Under a robot's elbow hangs a small servo motor that would be the first thing to hit a machine door. Shield it below and in front. Positions are from the elbow axis: x forward, y left, z up.

- Motor: x 57 to 117, y -4 to 56, lowest point z -60. Its leads come in from behind.
- Gear plate over it: front edge at x 176, z 54 to 62. The casing above starts at z 62.
- The guard is carried by a 4 mm steel side panel whose inner face lies at y 92. The panel's front edge runs straight up at x 120 from z -65 to -10, then at 45° to x 180, z 50.
- The lower arm's stop lugs sweep past at y -64; stay clear of y -60.
- It takes knocks but carries nothing. Coolant drips on it.
- 1,500 a year; it comes off for motor changes.

Since the side panel already has the profile, the guard is one sheet folded to follow it. It is laser-cut S235, 2 mm thick, welded along the panel and coated together with it.

The upright front lies 1 mm ahead of the motor. From its lower edge a floor runs 64 mm backward, 3 mm under the motor, and ends behind it. From its upper edge the sheet rises forward at 45° for 81 mm and ends in a short upright lip, 1 mm in front of the gear plate. The lip stops under the casing. It is narrowed by 20 mm at both ends and has one notch.

The sheet is 140 mm wide, from the panel to y -48, which leaves 16 mm to the passing lugs. The three bends stiffen it across this width, so the free end needs no support. The back stays open for the leads.

The model, in OpenSCAD:

```openscad
// Motor guard, drawn with its upright front flat on z = 0.
//
// x here is the brief's y, y is the brief's z, and z is the brief's x less 118.

$fn = 96;
eps = 0.01;

SHEET = 2;
GUARD_Y = [-48, 92];
GUARD_Z = [-61, -10];

slope_angle = 45;
slope_length = 81;
lip_length = 9;
lip_inset = 20;  // the inset narrows it at both ends
notch_u = [5, 10];
notch_v = [14, 26];
shelf_length = 64;

inner = SHEET;      // bend radii
outer = 2 * SHEET;
width = GUARD_Y[1] - GUARD_Y[0];
middle = (GUARD_Y[0] + GUARD_Y[1]) / 2;

// Bend centres, as [y, z]
slope_bend = [GUARD_Z[1], outer];
lip_bend = slope_bend
    + slope_length * [cos(slope_angle), sin(slope_angle)]
    + (inner + outer) * [sin(slope_angle), -cos(slope_angle)];
shelf_bend = [GUARD_Z[0], -inner];

function arc(centre, r, from, to) =
    let (steps = ceil(abs(to - from) * $fn / 360))
    [for (i = [0:steps])
        let (a = from + (to - from) * i / steps)
        centre + r * [cos(a), sin(a)]];

// The folded sheet, seen along x
module section() {
    shelf_end = shelf_bend[1] - shelf_length;
    lip_end = lip_bend[0] + lip_length;
    polygon(concat(
        [[shelf_bend[0] - outer, shelf_end], [shelf_bend[0] - inner, shelf_end]],
        arc(shelf_bend, inner, 180, 90),
        arc(slope_bend, outer, -90, slope_angle - 90),
        arc(lip_bend, inner, 90 + slope_angle, 90),
        [[lip_end, lip_bend[1] + inner], [lip_end, lip_bend[1] + outer]],
        arc(lip_bend, outer, 90, 90 + slope_angle),
        arc(slope_bend, inner, slope_angle - 90, -90),
        arc(shelf_bend, outer, 90, 180)
    ));
}

// Clears the sheet beyond the slope at both ends of the lip
module lip_insets() {
    reach = lip_length + 2 * outer;
    for (x = [GUARD_Y[0] - eps, GUARD_Y[1] - lip_inset])
        translate([x, lip_bend[0], lip_bend[1]])
            rotate([slope_angle, 0, 0])
                translate([0, 0, -reach])
                    cube([lip_inset + eps, reach, 2 * reach]);
}

module lip_notch() {
    translate([middle - notch_v[1], lip_bend[0] + notch_u[0], lip_bend[1] + inner - eps])
        cube([notch_v[1] - notch_v[0], notch_u[1] - notch_u[0], SHEET + 2 * eps]);
}

difference() {
    translate([GUARD_Y[0], 0, 0])
        rotate([90, 0, 90])
            linear_extrude(height = width)
                section();
    lip_insets();
    lip_notch();
}
```
